This axle doesn't turn. It carries a tow tractor's rear wheel on two sealed ball bearings of 25 mm bore, whose centres lie 32.5 mm either side of the wheel's middle. With fork and wheel off the frame, a fitter must be able to slide it out by hand.

From the wheel's middle, the fork's sides stand at 80 to 88 mm each way, with 25.5 mm holes. Spacers fill the gaps, and the axle has to clamp fork, spacers and inner rings into one stack. On the outer side the frame's wall is only 17 mm beyond the fork. On the inner side there are 60 mm. An M20 lock nut, 24 mm high and 30 across flats, and a 3 mm washer are in stock.

The wheel can see 3 kN on a door sill. Wet floors. 40 pieces a year.

With 1.5 kN from each bearing, 51.5 mm from the fork's side, the axle bends with 77 N m. A 24.95 mm shank has 1,525 mm³, so that is 51 MPa, easy for C45.

The head goes outside, where room is short. It is 36 mm across and 10 thick, which leaves 7 mm to the wall. Two flats at 30 mm take the same spanner as the nut.

The shank is turned to 24.95 so that it still slides through both bearings after zinc plating. It is 174 mm long, 2 mm less than the fork's 176 mm, so the nut clamps the stack and not the shoulder. The M20 thread is 31 mm long. It starts inside the fork's side and leaves 2 mm beyond washer and nut.

The axle is turned from bar against the tailstock, and then the flats are milled.

CAD program (FreeCAD, mm):

```python
"""Rear axle. The origin lies under its head, on the fork's outer face, 88 mm from the wheel's middle; z runs toward the thread."""

import FreeCAD as App
import Part
from FreeCAD import Vector

REAR_BORE = 25
AXLE_PLAY = 0.05  # before zinc; plated, the axle slides through both bearings by hand
AXLE_HEAD = 10
AXLE_FLATS = 30
AXLE_THREAD = 31
FORK_IN = 160
FORK_T = 8


def half_section(points):
    """Half the section of a round piece, from points (radius, height); a third number chamfers that corner."""
    outline = []
    for before, point, after in zip([points[-1], *points], points, [*points[1:], points[0]]):
        corner = Vector(0, point[0], point[1])
        if len(point) > 2:
            for p in (before, after):
                direction = (Vector(0, p[0], p[1]) - corner).normalize()
                outline.append(corner + direction * point[2])
        else:
            outline.append(corner)
    return Part.Face(Part.makePolygon([*outline, outline[0]]))


AXLE_GRIP = FORK_IN + 2 * FORK_T

r, shank = (REAR_BORE - AXLE_PLAY) / 2, AXLE_GRIP - 2
section = half_section([(0, -AXLE_HEAD), (18, -AXLE_HEAD, 1), (18, 0), (r, 0), (r, shank, 1), (10, shank), (10, shank + AXLE_THREAD, 1.5), (0, shank + AXLE_THREAD)])  # M20
axle = section.revolve(Vector(0, 0, 0), Vector(0, 0, 1), 360)
for y in (-AXLE_FLATS / 2 - 10, AXLE_FLATS / 2):
    axle = axle.cut(Part.makeBox(40, 10, 2 * AXLE_HEAD, Vector(-20, y, -AXLE_HEAD)))

result = axle.removeSplitter()
Part.show(result)
```
